Lift a platform by 30 µm, straight and without friction, in very little height. It carries 500 g centred, plus the 21 g platform.

Origin: the stage's centre, on top of the steel block that carries this part; y runs to the rear. That block offers a seat at y = 7.2 to 11.8, with 2 mm dowels at (±3, 10.1) and M2 threads at (±7, 10.1). Ahead of the seat, other parts move within 0.15 mm sideways and must not be touched. Fine leads cross under your front end and need 2 mm.

The platform sits at z = 7.2, on M2.5 screws at (-11, -17) and (-11, -11) and 2 mm dowels at x = -6.8, same y. A fixed shoulder screw at (6.8, -12.3), 3 mm across, with a 5 mm head at z = 5, should limit lift under an 80 N pull. An M2 stop at (-3.7, -12.3) should limit an 80 N push.

The drive is a 3 x 3 x 10 mm piezo stack: 10 µm free, 90 to 270 N preload, through a 3.2 x 4 mm block, 2 mm ball and M2.5 fine screw. We build 300 a year.

The stack with its block, ball and screw is over 18 mm long, so in 7.2 mm of height it must lie flat. It pushes a bell crank 3 mm above its pivot. The link is 13.45 mm from the pivot, which gives a ratio of 4.5: 45 µm before losses.

Two leaves, 21 wide and 0.35 thick, about 15 long, keep the output block level. The lower one rises 0.12 mm along its length to cancel the pitch from the link's pull.

The part is 17-4PH, milled, aged, ground and wire-eroded from the side, so crank, leaves and webs share one section across the width. A well from above lets the preload block in.

The underside is relieved by at least 0.3 mm except at the rear foot, and a 2 mm tunnel at the front passes the leads. An ear reaches out under the platform screws. The shoulder screw has 0.4 mm of side clearance and catches the block 0.3 mm above its unbent position.

CAD program (CadQuery, mm):

```python
"""Z flexure."""

import cadquery as cq

CLEAR = {2: 2.2, 2.5: 2.7, 6: 6.6}
DOWEL_TIGHT = 1.99
DOWEL_SLIP = 2.02
OUTPUT_X, OUTPUT_Y, OUTPUT_PITCH = -11, -14, 6
OUTPUT_SCREWS = [(OUTPUT_X, OUTPUT_Y + side * OUTPUT_PITCH / 2) for side in (-1, 1)]
OUTPUT_DOWELS = [(-6.8, y) for _, y in OUTPUT_SCREWS]
STACK, STACK_L = 3, 10
BLOCK_L = 4
BLOCK_ROOM = STACK_L + BLOCK_L + 0.5
SET_D = 2.5
WEB_L = 1.5
PAD_T = 1
XY = 41.5
ROOT_R = 0.15
Z_W, Z_H, Z_FRONT, Z_END, Z_CORNER_R = 21, 7.2, -19.5, 12.9, 1
EAR_X, EAR_Y, EAR_R = -13.5, -8.8, 2.8
Z_BAY, Z_OUTPUT, Z_FIXED, Z_FOOT_END = -8.5, -7.5, 7.2, 11.8
RELIEF, TUNNEL_H, TUNNEL_END = 0.3, 2, -8.7  # the X and Y leads pass under the output block
Z_SLOT, Z_LEAF_T = 0.35, 0.35
Z_LEAF_RISE = 0.12  # of the lower leaf toward the fixed block; it cancels the pitch that the link's pull gives
Z_STACK_Y, Z_STACK_Z, Z_PIVOT_ARM = 1.8, Z_H - Z_LEAF_T - Z_SLOT - STACK / 2, 3
Z_BAY_FLOOR = Z_STACK_Z - STACK / 2 - Z_SLOT
Z_WEB_T, Z_LINK_FOOT, Z_LINK_L = 0.3, 2, 4  # pivot, neck and link are equally thin
WELL_W, WELL_R = 4.6, 1.7  # the preload block goes in from above
Z_SCREWS, Z_DOWELS = ([(side * x, 10.1) for side in (-1, 1)] for x in (7, 3))
Z_BORE, Z_BORE_DEPTH = 4.2, 2.6
LIFT_STOP, PUSH_STOP = ((x, -12.3) for x in (6.8, -3.7))
SHOULDER_L = 5
LIFT_GAP = 0.3
LIFT_CLEAR, LIFT_BORE, LIFT_BORE_DEPTH = 3.8, 5.8, Z_H - SHOULDER_L + LIFT_GAP


def corners(x0, y0, x1, y1):
    return [(x0, y0), (x1, y0), (x1, y1), (x0, y1)]


def roots(slot):
    """The corners of a counterclockwise slot that are inside corners of the metal."""
    return [b for a, b, c in zip(slot[-1:] + slot[:-1], slot, slot[1:] + slot[:1])
            if (b[0] - a[0]) * (c[1] - b[1]) > (b[1] - a[1]) * (c[0] - b[0])]


def rounded(slot):
    """A slot through the whole width, with a radius at each root."""
    body = cq.Workplane("YZ", origin=(-XY / 2, 0, 0)).polyline(slot).close().extrude(XY)
    sides = body.edges("|X")
    edges = [sides.edges(cq.selectors.NearestToPointSelector((0, y, z))).val() for y, z in roots(slot)]
    return body.newObject(edges).fillet(ROOT_R)


def z_slots():
    """What the wire takes out between the leaves of the Z flexure, in y and z."""
    low, high, pivot = RELIEF + Z_LEAF_T + Z_LEAF_RISE, Z_H - Z_LEAF_T, Z_STACK_Z - Z_PIVOT_ARM
    neck_y, link_y = Z_STACK_Y + PAD_T, Z_FIXED - Z_SLOT - Z_WEB_T
    web_y, bay_end = Z_OUTPUT + WEB_L, neck_y + WEB_L
    pad_low, pad_high = Z_STACK_Z - STACK / 2, Z_STACK_Z + STACK / 2
    neck_low, neck_high = Z_STACK_Z - Z_WEB_T / 2, Z_STACK_Z + Z_WEB_T / 2
    lower = [
        (Z_OUTPUT, low - Z_LEAF_RISE), (Z_FIXED, low),  # over the lower leaf
        (Z_FIXED, Z_LINK_FOOT + Z_LINK_L), (Z_FIXED - Z_SLOT, Z_LINK_FOOT + Z_LINK_L),  # outer side of the link
        (Z_FIXED - Z_SLOT, low + Z_SLOT), (web_y, low + Z_SLOT),
        (web_y, pivot - Z_WEB_T / 2), (Z_OUTPUT, pivot - Z_WEB_T / 2),  # under the pivot
    ]
    upper = [
        (Z_BAY, Z_BAY_FLOOR), (Z_OUTPUT, Z_BAY_FLOOR),  # bay for the stack
        (Z_OUTPUT, pivot + Z_WEB_T / 2), (web_y, pivot + Z_WEB_T / 2),  # over the pivot
        (web_y, Z_BAY_FLOOR), (bay_end, Z_BAY_FLOOR),
        (bay_end, neck_low), (neck_y, neck_low),  # pad for the stack, and decoupling neck
        (neck_y, pad_low), (Z_STACK_Y, pad_low), (Z_STACK_Y, pad_high), (neck_y, pad_high),
        (neck_y, neck_high), (bay_end, neck_high),
        (bay_end, high - Z_SLOT), (link_y - Z_SLOT, high - Z_SLOT),
        (link_y - Z_SLOT, Z_LINK_FOOT), (link_y, Z_LINK_FOOT),  # inner side of the link
        (link_y, high), (Z_BAY, high),  # under the upper leaf
    ]
    return [lower, upper]


def z_reliefs():
    """What the wire takes off the underside of the Z flexure: only the foot touches the inner block."""
    return [
        [(-XY / 2, -1), (Z_FIXED, -1), (Z_FIXED, RELIEF + Z_LEAF_RISE), (Z_OUTPUT, RELIEF), (TUNNEL_END, RELIEF), (TUNNEL_END, TUNNEL_H),
         (-XY / 2, TUNNEL_H)],
        corners(Z_FOOT_END, -1, Z_END + 1, RELIEF),
    ]


def z_blank():
    """The Z flexure before it is cut: its output block has an ear that reaches under the platform screws."""
    blank = (
        cq.Workplane("XY")
        .polyline([(EAR_X, Z_FRONT), (Z_W / 2, Z_FRONT), (Z_W / 2, Z_END), (-Z_W / 2, Z_END), (-Z_W / 2, EAR_Y), (EAR_X, EAR_Y)])
        .close()
        .extrude(Z_H)
    )
    for x, y, radius in ((EAR_X, Z_FRONT, Z_CORNER_R), (-Z_W / 2, EAR_Y, EAR_R)):
        blank = blank.edges("|Z").edges(cq.selectors.NearestToPointSelector((x, y, Z_H / 2))).fillet(radius)
    return blank


def z_well():
    return (
        cq.Workplane("XY", origin=(0, 0, Z_BAY_FLOOR))
        .polyline(corners(-WELL_W / 2, Z_STACK_Y - BLOCK_ROOM, WELL_W / 2, Z_OUTPUT))
        .close()
        .extrude(Z_H)
        .edges("|Z")
        .fillet(WELL_R)
    )


flexure = z_blank()
for slot in z_slots() + z_reliefs():
    flexure = flexure.cut(rounded(slot))
flexure = flexure.cut(z_well())

top = cq.Workplane("XY", origin=(0, 0, Z_H))
for places, d in ((OUTPUT_SCREWS, 2.5), ([PUSH_STOP], 2), (Z_DOWELS, DOWEL_SLIP), (OUTPUT_DOWELS, DOWEL_TIGHT)):
    flexure = flexure.copyWorkplane(top).pushPoints(places).hole(d)
flexure = (
    flexure.copyWorkplane(top)
    .pushPoints(Z_SCREWS)
    .cboreHole(CLEAR[2], Z_BORE, Z_BORE_DEPTH)
    .copyWorkplane(top)
    .pushPoints([LIFT_STOP])
    .cboreHole(LIFT_CLEAR, LIFT_BORE, LIFT_BORE_DEPTH)
    .copyWorkplane(cq.Workplane("XZ", origin=(0, Z_FRONT, Z_STACK_Z)))
    .pushPoints([(0, 0)])
    .hole(SET_D, Z_BAY - Z_FRONT)
)

result = flexure
```
